This part closes the oil-filled gear chamber on the side of a robot's wrist and is the place where the oil goes in and out, through M10×1 screw plugs 7 mm long. The chamber is an aluminium casting with a 137 mm bore and a flat rim 156 mm across, and inside it the gears come to within 5.7 mm of the rim's plane. Toward the forearm the casting stands up to 5 mm above that plane, as a wall 79 mm from the bore's axis. There is no load but the oil's slight pressure, yet the wrist turns over in every direction among brass grit and splashes; 400 a year, as light as is practical.

Oil reaches this joint in every position, so it gets an O-ring and not just a flat face. A pilot 3 mm deep enters the 137 mm bore and carries the ring in a groove; the cord of 1.5 mm is squeezed to 1.2 mm. The pilot still clears the gears by 2.7 mm.

The cover is 154 mm across, 1 mm short of the casting's edge and 2 mm clear of its wall toward the forearm. Its rim is 4 mm thick and takes eight M4 screws on a 145.5 mm circle, in the middle of the 8.5 mm wide land where the two meet. The centre is raised by another 3 mm over 128 mm. That leaves 8 mm under the sunk plug seats, so a 7 mm plug doesn't reach into the gears.

There are two plug holes, so one lets air out while the other fills.

The cover is round, so it's turned from aluminium, then drilled and tapped. At 400 a year that needs no casting pattern.

The part in OpenSCAD (millimetres):

```openscad
// Wrist cover.

$fn = 96;

PLAY = 0.04;
LEAD = 0.5;
CLEAR = 4.5;  // M4
THIN_GROOVE = 1.2;

DISC_D = 154;
DISC_BORE = 137;
DISC_SCREWS_PCD = 145.5;
DISC_SCREWS = 8;

WRIST_PLUGS = [[34, 22], [34, -22]];
PLUG_D = 10;
PLUG_SEAT_D = 16;
PLUG_SEAT_DEPTH = 2;

START = -3;
FLANGE_TOP = 4;
BOSS_D = 128;
TOP = 7;
GROOVE = [-2.1, -0.1];

eps = 0.01;

// Corners (radius, z) of the turned piece, up the outside, with its square edges broken.
module half_section() {
    spigot = (DISC_BORE - PLAY) / 2;
    groove = DISC_BORE / 2 - THIN_GROOVE;
    disc = DISC_D / 2;
    boss = BOSS_D / 2;
    polygon([
        [0, START],
        [spigot - LEAD, START], [spigot, START + LEAD],
        [spigot, GROOVE[0]], [groove, GROOVE[0]],
        [groove, GROOVE[1]], [spigot, GROOVE[1]],
        [spigot, 0],
        [disc - LEAD, 0], [disc, LEAD],
        [disc, FLANGE_TOP - LEAD], [disc - LEAD, FLANGE_TOP],
        [boss, FLANGE_TOP],
        [boss, TOP - LEAD], [boss - LEAD, TOP],
        [0, TOP]
    ]);
}

difference() {
    rotate_extrude($fn = 360) half_section();

    // screws
    for (k = [0 : DISC_SCREWS - 1])
        rotate([0, 0, 360 * k / DISC_SCREWS])
            translate([DISC_SCREWS_PCD / 2, 0, -1])
                cylinder(d = CLEAR, h = FLANGE_TOP + 2);

    for (spot = WRIST_PLUGS) translate(spot) {
        // oil plug seats
        translate([0, 0, TOP - PLUG_SEAT_DEPTH])
            cylinder(d = PLUG_SEAT_D, h = PLUG_SEAT_DEPTH + eps);
        // oil plugs
        translate([0, 0, START - 1])
            cylinder(d = PLUG_D, h = TOP - START + 2);
    }
}
```
